Under each corner scanner of a driverless stacker something solid must meet a kerb or pallet foot before the scanner does. Take the bumper's outer face as zero. The scanner, 102 × 105 mm, is centred 78 mm out from it, with its lower end 74 mm above the floor. Its guard, 116 mm wide and reaching 146 mm out, starts 122 mm above the floor. A tongue on the bumper, 72 mm wide and 6 mm thick, comes down to 52 mm and has two 9 mm holes, 40 mm apart and 62 mm above the floor, for M8 × 20 screws from behind. A 6 mm strut, welded upright behind the tongue's middle, backs it against the chassis. At stall the truck pushes with 3.9 kN. That makes 300 a year.

The scanner's outline has to be covered, so the ring is 148 mm wide and reaches 152 mm out, with its corners cut off so that it slides along an obstacle. The guard's front corners stand 14 mm past those cuts, but 50 mm higher up. The ring lies from 52 to 72 mm above the floor, 2 mm under the scanner.

I cut it from 20 mm S235. The plate is that thick because the M8 threads go into its edge, 20 mm deep, with 6 mm of steel above and below. So there is no bracket, and two screws change a battered ring.

A 100 mm hole saves 1.2 kg and lets grit fall through. It leaves a 20 mm bar at the nose. With the full push in its middle, that bar sees 3,900 × 100 / 8 / (20 × 20² / 6) = 37 MPa. That push then goes through the sides straight into the tongue and its strut, not through the screws. A push square on a cut corner does pull on the far screw: its line passes up to 81 mm beside the ring's 64 mm wide back, and the screw sits 52 mm from the edge that the ring tips on, so it sees 3,900 × 0.71 × 81 / 52 = 4.3 kN. An M8 of class 8.8 takes 17 kN, even with a button head.

The tongue doesn't hold that corner push. It is twisted about its strut with 3,900 × 0.71 × (81 + 32) = 313,000 Nmm. Tongue and strut, 72 and 39.5 mm of 6 mm plate, then see 3 × 313,000 / (6² × 111.5) = 234 MPa in shear, and S235 yields at 136 MPa. So the bumper needs a separate 12 mm tongue, welded on all round and flush outside, with the strut 6 mm shorter and M8 × 25 screws. Even without the strut's help that tongue sees 3 × 313,000 / (12² × 72) = 91 MPa.

CAD program (CadQuery, mm):

```python
"""Fender ring.

y = 0 is the bumper's outer face and -y points out from it; z = 0 is the ring's underside, 52 mm above the floor."""

import cadquery as cq

SIDES = (-1, 1)
SCANNER_OUT = 78
FENDER_T = 20
FENDER_HALF = 74
FENDER_SCREW_X = 20


def mirrored(half):
    """The points of a right half, followed by their mirror image."""
    return half + [(-x, y) for x, y in reversed(half) if x]


def make_fender_ring():
    h, cut = FENDER_HALF, 42
    ring = (
        cq.Workplane("XY")
        .polyline(mirrored([(h - cut, 0), (h, -cut + 8), (h, -SCANNER_OUT - h + cut), (h - cut, -SCANNER_OUT - h)]))
        .close()
        .extrude(FENDER_T)
        .edges("|Z and (not >Y)")
        .fillet(12)
        .faces(">Z")
        .workplane(origin=(0, -SCANNER_OUT - 4, 0))
        .hole(100)
    )
    screw_holes = (
        cq.Workplane("XZ", origin=(0, 0, FENDER_T / 2))
        .pushPoints([(s * FENDER_SCREW_X, 0) for s in SIDES])
        .circle(8 / 2)
        .extrude(20)
    )
    return ring.cut(screw_holes)


result = make_fender_ring()
```
